On an upright rod turns a pneumatic wheel that feels its way along pallets. The rod is 25 mm thick and steps down to a 19.9 mm journal for the wheel. Measured down from that step, the wheel's hub begins at 12.2 mm; the hub's end is 34 across.

Fill this gap with a part that gives the hub a proper face to run against. It must stay put on the journal when the wheel is taken off. The rod can be raised by hand for a different wheel height, and your part must then end the travel by meeting the underside of a 50 mm wide block, through which the rod slides in a 25.1 mm hole. Loads are those of a hand lift and the wheel's small side thrust. 300 a year, indoors.

The rod's step alone is only 2.5 mm wide, too little for the hub, and it would slide straight into the block's hole. A ring 34 across solves both: it matches the hub's end, and it overlaps the 25.1 hole by about 4.4 mm all round.

It is 12 long, which fills the gap but for 0.2 mm of play for the turning hub, and its bore of 20.2 slips over the 19.9 journal by hand. One M4 set screw at half length holds it there. The wall of 6.9 mm gives that thread nearly seven millimetres.

S235 is ample for such loads. The ring is turned from bar in one chucking, which keeps face and bore square, with 0.3 mm chamfers at its edges. The screw hole is drilled and tapped in a jig, and the ring is blackened against rust.

CAD program (CadQuery, mm):

```python
"""Wheel collar. z = 0 is its lower face, toward the hub; its upper face, at z = 12, meets the rod's step."""

import cadquery as cq

ROD_JOURNAL = 20
COLLAR_H = 12

WHEEL_COLLAR = (ROD_JOURNAL + 0.2, 34, COLLAR_H)
bore, d, length = WHEEL_COLLAR

ring = (
    cq.Workplane("XY")
    .circle(d / 2)
    .circle(bore / 2)
    .extrude(length)
    .edges("%CIRCLE")
    .chamfer(0.3)
)

# radial hole through the -X wall
radial_hole = (
    cq.Workplane("YZ", origin=(0, 0, COLLAR_H / 2))
    .circle(4 / 2)
    .extrude(-d / 2)
)

result = ring.cut(radial_hole)
```
